- This is the front shell of a round floor robot of 3.1 kg that drives at 0.3 m/s. It yields when it touches furniture, and works two switches.
- Datum: robot centre on the floor; nose -y, left +x; mm. Body radius 165, with up to 2 more allowed. The shell may reach back to y = 17 and lie between z = 12 and 75.
- Motion: 4 back, 1.4 degrees of yaw.
- Chassis floor: top at z = 12, radius 158.5. Deck panel: radius 155, top at z = 75.
- Guide pegs, 7 across, end at z = 12.2 at (±66, -135.5) and (±149, 7). A 2.2 thread-forming screw comes up through each to z = 19.4.
- Return springs: flat leaves at x = ±66, z = 26.5 to 32 on the left and 24 to 29.5 on the right, front face at y = -131.1 when free.
- Stops: ribs at x = ±66, z = 12 to 15, front face at y = -125.9.
- Switch levers: x = ±66, z = 16 to 20, front face near y = -129.
- Panes: round-ended, 60 by 22 in the nose at z = 46.5; 24 by 6 in the right side at y = -27, z = 27.
- Yearly need: 100,000.

A collision brings ½ × 3.1 × 0.3² = 0.14 J, again and again, so the shell is PC-ABS, injection moulded with a 2 mm wall. Slides draw the two pane openings.

The top lip ends at radius 159.3. After 4 mm of travel it still clears the deck panel by 0.3 mm.

Four lugs, 5.8 mm across and cored for the screws, stand over the guide pegs. Each is tied to the wall by a 2.2 mm web that carries on up the wall as a rib, so a blow reaches the guides without folding the shell. The front webs are taller, to z = 33, because they press the leaves over their full height. Their heels lie at y = -129.9 at the foot: that preloads the leaves by about 1 mm and meets the stops after 4 mm.

A bead stands 1.3 mm proud at z = 16 and touches furniture first at that height. Wall and ribs are drafted for the core that rises under the lip.

The model, in FreeCAD:

```python
"""Bumper."""

import math
import FreeCAD as App
import Part
from FreeCAD import Vector

DRAFT = 0.6  # degrees, on moulded walls
SLOPE = math.tan(math.radians(DRAFT))
WALL = 2
SMALL = 2.2  # thread-forming screws
UP = Vector(0, 0, 1)


def paired(*points):
    """The points and their mirror images across the centre line."""
    return [(side * x, y) for x, y in points for side in (1, -1)]


def rects(x0, x1, y0, y1):
    """A rectangle and its mirror image."""
    return [(x0, x1, y0, y1), (-x1, -x0, y0, y1)]


def poly(*points):
    return Part.Face(Part.makePolygon([Vector(*point) for point in (*points, points[0])]))


def drafted(outline, start, end):
    """The rectangle, extruded from one height to another and narrowing on the way."""
    x0, x1, y0, y1 = outline
    inset = abs(end - start) * SLOPE
    low, high = (0, inset) if end > start else (inset, 0)
    # a wedge narrows along y, so it is drawn lying down and then stood up
    wedge = Part.makeWedge(x0 + low, min(start, end), -y1 + low, -y1 + high, x0 + high,
                           x1 - low, max(start, end), -y0 - low, -y0 - high, x1 - high)
    return wedge.rotated(Vector(0, 0, 0), Vector(1, 0, 0), 90)


def lathe(*profile):
    """Revolves (radius, height) points about the upright axis, with the seam at the open back."""
    return poly(*[(0, r, z) for r, z in profile]).revolve(Vector(0, 0, 0), UP, 360)


def slot_pin(width, height, depth, placement):
    """A slot-shaped pin that narrows along its depth."""
    half = (width - height) / 2
    r0 = height / 2
    r1 = r0 - depth * SLOPE
    end = poly((half, 0, 0), (half, -r0, 0), (half, -r1, depth), (half, 0, depth)).revolve(Vector(half, 0, 0), UP, 180)
    middle = poly((-half, -r0, 0), (-half, r0, 0), (-half, r1, depth), (-half, -r1, depth)).extrude(Vector(2 * half, 0, 0))
    pin = middle.multiFuse([end, end.rotated(Vector(0, 0, 0), UP, 180)]).removeSplitter()
    pin.Placement = placement
    return pin


BODY_R = 165
UNDER = 10
PAN = UNDER + WALL
DECK = 75
SHELL_TOP = DECK - WALL
CEILING = SHELL_TOP - WALL
BUMPER_Y = 17
BUMPER_FOOT = PAN + 0.2
LIP_R = 159.3
BEAD_Z = 16
RIB_LEAN = 3  # degrees: the ribs under the bumper's lip deepen downward
WINDOW_W, WINDOW_H, WINDOW_Z = 60, 22, 46.5
LUGS = paired((66, -135.5), (149, 7))
LUG_BACK = -130
LEAF_Z = 24
LEAF_H = 8
LUG_HEEL = LUG_BACK + 0.1
WALL_SENSOR = (-147, -27, 27)
PORTHOLE = (24, 6)


def window_pin():
    return slot_pin(WINDOW_W + 0.4, WINDOW_H + 0.4, 10,
                    App.Placement(Vector(0, -BODY_R - 2, WINDOW_Z), App.Rotation(Vector(1, 0, 0), -90)))


def side_porthole():
    return slot_pin(*PORTHOLE, 8,
                    App.Placement(Vector(-BODY_R, *WALL_SENSOR[1:]), App.Rotation(Vector(1, 1, 1), 120)))


def under_lip():
    """The room under the bumper's lip. Its outer face leans within the wall, from the outside at the bead to the inside at the lip."""
    return lathe((LIP_R + 0.05 - SHELL_TOP * math.tan(math.radians(RIB_LEAN)), 0), (BODY_R - 1.1, 0), (BODY_R - 1.1, BUMPER_FOOT), (BODY_R - 0.15, BEAD_Z),
                 (BODY_R - 2.5, SHELL_TOP), (LIP_R + 0.05, SHELL_TOP))


inner, lean = BODY_R - 2, SLOPE * (CEILING - BEAD_Z)
part = lathe((inner + 0.1, BUMPER_FOOT), (BODY_R - 0.4, BUMPER_FOOT), (BODY_R, BEAD_Z), (BODY_R - lean, CEILING + 0.5), (BODY_R - 1.3, DECK - 1.3), (BODY_R - 2.8, DECK - 0.2), (LIP_R + 0.5, DECK - 0.2), (LIP_R, DECK - 0.8),
             (LIP_R, SHELL_TOP - 0.2), (inner - 1.8, SHELL_TOP - 0.2), (inner - lean, CEILING))
part = part.common(Part.makeBox(400, 200 + BUMPER_Y, 100, Vector(-200, -200, 0)))
bead = poly((BODY_R - 1, 0, BEAD_Z - 2.2), (BODY_R + 0.7, 0, BEAD_Z - 1.7), (BODY_R + 1.26, 0, BEAD_Z - 1), (BODY_R + 1.3, 0, BEAD_Z), (BODY_R + 0.7, 0, BEAD_Z + 1.2), (BODY_R - 1, 0, BEAD_Z + 2.2))
bead = bead.revolve(Vector(0, 0, 0), UP, 174).rotated(Vector(0, 0, 0), UP, 183)

# guide lugs on their webs, which run up the wall as ribs; the front two press the leaves and the switches
(x, _), (reach, y) = LUGS[::2]


def webs(half, r):
    return (rects(x - half, x + half, -math.sqrt(r * r - x * x), LUG_HEEL), rects(reach, r, y - half, y + half))


room = under_lip()
added = [bead]
for web, high in zip(webs(1.1, LIP_R + 2), (LEAF_Z + LEAF_H + 1, 22)):
    added += [drafted(outline, BUMPER_FOOT, high).cut(room) for outline in web]
for web in webs(1.6, BODY_R + 1):
    added += [drafted(outline, SHELL_TOP - 0.2, BUMPER_FOOT).common(room) for outline in web]
# each lug is turned so that its seam lies within its web
lug_h = 22 - BUMPER_FOOT
for (lug_x, lug_y), turn in zip(LUGS, (-90, -90, 0, 180)):
    foot = Vector(lug_x, lug_y, BUMPER_FOOT)
    added.append(Part.makeCone(2.9, 2.9 - lug_h * SLOPE, lug_h, foot).rotated(foot, UP, turn))
part = part.multiFuse(added).removeSplitter()


def on_ribs(point):
    return point.y < BUMPER_Y - 2 and inner - 1 < math.hypot(point.x, point.y) < inner + 0.2


part = part.makeFillet(0.6, [edge for edge in part.Edges if edge.BoundBox.ZLength > 50 and on_ribs(edge.CenterOfMass)])

# cored holes for thread-forming screws, each with a lead-in
pilot_r = (0.8 * SMALL + 0.1) / 2
pilot_h = 20.5 - BUMPER_FOOT
lead_r = (SMALL + 0.2) / 2
for lug_x, lug_y in LUGS:
    mouth = Vector(lug_x, lug_y, BUMPER_FOOT)
    part = part.cut(Part.makeCone(pilot_r, pilot_r - pilot_h * SLOPE, pilot_h, mouth))
    part = part.cut(Part.makeCone(lead_r, lead_r - 0.5, 0.5, mouth))
part = part.cut(window_pin()).cut(side_porthole())

result = part
Part.show(result)
```
